Games won are counted in a fan of three curved lanes on a cribbage board, and this dark piece is the middle lane, with one 2.55 mm peg hole for each of seven games. About the fan's centre its window in the 0.6 mm face spans radii of 33.5 to 39.5 mm and ends on the chord x = 17.5 mm; engraved cell lines 0.3 mm wide and 0.3 mm deep must run on across it, straight from radius 27.5 at ±7.2, ±21.6 and ±36.1 degrees to radius 45.5 at ±9.6, ±28.9 and ±48.1 degrees; two more are centred on the chord, one at each end of the lane, and just catch its edge. It is drilled with the core after gluing; 1,000 a year, indoors.

The lines have to look unbroken across three lanes, so the piece is engraved to the same width and depth as its neighbours. At 0.3 mm deep they leave half of the 0.6 mm mahogany veneer. The laser cuts the outline too, 0.1 mm inside the window all round for glue.

Six lines divide the arc into seven cells. Each hole goes in the middle of its cell, on the 36.5 mm radius and 17.5 degrees from the next. That is 11 mm between centres, which is easy for fingers. The end holes keep over 3 mm of wood to the chord, so nothing breaks out when they are drilled.

The part in CadQuery (millimetres):

```python
"""Tally inlay."""

from math import acos, cos, degrees, dist, radians, sin
import cadquery as cq

VENEER_T = 0.6
GLUE_GAP = 0.1  # a side
HOLE_D = 2.55
LINE_W, LINE_DEPTH = 0.3, 0.3
TALLY_R = 36.5
TALLY_LANE_W = 6
TALLY_CHORD = 17.5
GAMES = 7
LANES = (-1, 0, 1)
SIDES = (-1, 1)


def polar(radius, angle):
    return radius * cos(radians(angle)), radius * sin(radians(angle))


def on_tally(radius, games):
    """The point so many games along one of the tally's arcs, which all end on one chord."""
    return polar(radius, degrees(acos(TALLY_CHORD / radius)) * (2 * games / GAMES - 1))


def window():
    """The outline of the inlay, a glue gap inside the opening in the face."""
    chord = TALLY_CHORD + GLUE_GAP
    inner, outer = (TALLY_R + side * (TALLY_LANE_W / 2 - GLUE_GAP) for side in SIDES)
    inner_end, outer_end = (degrees(acos(chord / radius)) for radius in (inner, outer))
    return (
        cq.Workplane("XY")
        .moveTo(*polar(outer, -outer_end))
        .threePointArc((outer, 0), polar(outer, outer_end))
        .lineTo(*polar(inner, inner_end))
        .threePointArc((inner, 0), polar(inner, -inner_end))
        .close()
    )


def cell_lines():
    """The six lines between the cells and the two along the chord, about the fan's centre."""
    inner, outer = (TALLY_R + side * len(LANES) * TALLY_LANE_W / 2 for side in SIDES)
    return [(on_tally(inner, i), on_tally(outer, i)) for i in range(GAMES + 1)]


def stroke(start, end):
    (x0, y0), (x1, y1) = start, end
    plane = cq.Plane(
        origin=((x0 + x1) / 2, (y0 + y1) / 2, VENEER_T),
        xDir=(x1 - x0, y1 - y0, 0),
        normal=(0, 0, 1),
    )
    return cq.Workplane(plane).rect(dist(start, end), LINE_W).extrude(-LINE_DEPTH)


holes = (
    cq.Workplane("XY")
    .pushPoints([on_tally(TALLY_R, i + 0.5) for i in range(GAMES)])
    .circle(HOLE_D / 2)
    .extrude(VENEER_T)
)

veneer = window().extrude(VENEER_T).cut(holes)
for start, end in cell_lines():
    veneer = veneer.cut(stroke(start, end))

result = veneer
```
